Design the lower half of the left eyepiece housing of a stereo microscope. The housing swings 17 degrees to suit the user's eyes.

The datum is the swing axis, with z = 0 on the face it turns on. The beam comes up this axis through a hollow pin, 13.96 mm in diameter, whose 17.6 mm flange at z = 4.2 squeezes an O-ring of 14 x 1.5 mm on your floor. The eyepiece axis is at (-23, -22) and swings toward positive x. A mirrored housing moves likewise beyond the plane x = 12; the two must never touch.

The seam with the cover is at z = 21. A prism hangs below it: a round-ended shape 42 x 20 mm and 19 mm high, long along y, centred on (-23, -11). A second lies on the seam, 41 x 16 mm, long along x, centred on (-11.5, 0). M2.5 screws join the cover, one from above at (-23, 30), one from below at (-38, -13). Twenty a year.

The prisms' places decide the image, so both take their seats from one piece. I mill it from 6061 aluminium, 21 mm high. The hanging prism gets a pocket 42.1 x 20.1 mm and 19.2 mm deep, which leaves a 1.8 mm floor and 0.05 mm of play at the sides for cement. A pocket of just 19 mm would leave none in depth: a prism trimmed a little tall, or cement under it, would lift the second prism and take the pull of the cover's screws on glass. With 0.2 mm to spare below, the prism is held flush with the seam while its cement sets. The second prism lies on the same seam face. That sets its height and tilt, but not its place or its angle, and the image turns by twice the error in that angle. It must be cemented in a jig that holds it at (-11.5, 0), square to the pocket within 0.1 mm over its length. The hanging prism must be cemented against one long side of the pocket, as its play would let it turn by 0.26 degrees, and the image by 0.5.

At the swing axis a 14 mm hole in a 3 mm floor runs on the pin. Above it an 18 mm bore takes flange and O-ring, whose friction holds the setting.

The inner side stands at x = 11.5, which leaves 0.5 mm to the middle plane. From y = -2 forward it slants back to (-2, -32). A square corner at (11.5, -32) would swing to x = 20 and strike the other housing.

Outward, friction alone doesn't stop the housing at its widest setting: 0.8 degrees further, its rear inner corner crosses the middle plane and can strike the other housing. So the underside has a groove 2.1 mm wide and 2.5 mm deep, curved about the swing axis, its ends centred on (-2, -24) and (-8.9, -22.4), 17 degrees apart. It needs a 2 mm pin, set at (-2, -24) in the face the housing turns on and standing 2 mm out of it. I ask that face's designer for it, and for its mirror image under the other housing, which needs the same groove. The pin stops the swing at both ends. Its 0.05 mm of play, 24 mm from the axis, lets the housing turn only 0.1 of those 0.8 degrees too far.

A pocket behind the prisms saves weight. The rear screw finds an M2.5 thread 6 mm deep; the other passes through, its head sunk 6 mm. The outside is painted.

The model, in CadQuery:

```python
"""Left prism base."""

import math

import cadquery as cq

PITCH = {2: 0.4, 2.5: 0.45, 3: 0.5, 4: 0.7, 5: 0.8, 6: 1}  # ISO 261
CLEARANCE = {2: 2.4, 2.5: 2.9, 3: 3.4, 4: 4.5, 5: 5.5, 6: 6.6}  # ISO 273
COUNTERBORE = {2.5: 5.2, 3: 6.2, 4: 7.8, 5: 9.5, 6: 11}
PRISM_CASE = [(-11.5, 37, 1), (29, 37, 4), (43, -12, 6), (43, -32, 6), (32, -43, 6), (14, -43, 6), (2, -32, 6), (-11.5, -2, 6)]
PRISM_ROOM = [(x, y, 5.5) for x, y in ((-9, 13), (26, 13), (12, 34), (-9, 34))]  # for lightness
PRISM_H, PRISM_FLOOR, EYE_AT, PRISM_SCREWS = 21, 3, (23, -22), [(23, 30), (38, -13)]
PORROS = {"upper": (41, 16, 17.5), "lower": (42, 20, 19)}
EYE_SWING, STOP_PIN, STOP_GROOVE = 17, (2, -24), (2.1, 2.5)  # the groove's width and depth, for a 2 mm pin


def outline(corners, height):
    """An extruded polygon; a corner's third number is its radius."""
    body = cq.Workplane("XY").polyline([c[:2] for c in corners]).close().extrude(height)
    for x, y, size in corners:
        body = body.edges(cq.selectors.NearestToPointSelector((x, y, height / 2))).fillet(size)
    return body


def drill(place, d, depth):
    """A hole's tool, down from the place."""
    return cq.Workplane("XY", origin=place).circle(d / 2).extrude(-depth)


def tap(place, m, depth):
    """A blind metric thread, drilled three pitches deeper."""
    return drill(place, m, depth).union(drill(place, m - PITCH[m], depth + 3 * PITCH[m]))


def handed(points, side):
    return [(side * x, *rest) for x, *rest in points]


def groove_point(angle, out):
    """The stop pin's place after a swing, moved outwards from the pivot."""
    x, y = handed([STOP_PIN], side)[0]
    r, a = math.hypot(x, y) + out, math.atan2(y, x) + math.radians(side * angle)
    return r * math.cos(a), r * math.sin(a)


side = -1

upper, lower = handed(PRISM_SCREWS, side)
eye_x, eye_y = handed([EYE_AT], side)[0]

p = outline(handed(PRISM_CASE, side), PRISM_H).faces(">Z").edges().chamfer(0.6)
p = p.cut(outline(handed(PRISM_ROOM, side), PRISM_H).translate((0, 0, PRISM_FLOOR)))

length, width, height = PORROS["lower"]
p = p.cut(
    cq.Workplane("XY", origin=(eye_x, eye_y / 2, PRISM_H))
    .slot2D(length + 0.1, width + 0.1, 90)
    .extrude(-(height + 0.2))
)  # the prism is cemented flush with the seam, clear of the floor

p = p.cut(drill((0, 0, PRISM_H), 18, PRISM_H - PRISM_FLOOR))
p = p.cut(drill((0, 0, PRISM_FLOOR), 14, PRISM_FLOOR))
p = p.cut(tap((*upper, PRISM_H), 2.5, 6))
p = p.cut(drill((*lower, PRISM_H), CLEARANCE[2.5], PRISM_H))
p = p.cut(drill((*lower, 6), COUNTERBORE[2.5], 6))

half = STOP_GROOVE[0] / 2
p = p.cut(
    cq.Workplane("XY")
    .moveTo(*groove_point(0, half))
    .threePointArc(groove_point(EYE_SWING / 2, half), groove_point(EYE_SWING, half))
    .tangentArcPoint(groove_point(EYE_SWING, -half), relative=False)
    .threePointArc(groove_point(EYE_SWING / 2, -half), groove_point(0, -half))
    .tangentArcPoint(groove_point(0, half), relative=False)
    .close()
    .extrude(STOP_GROOVE[1])
)  # its ends stop the swing

result = p
```
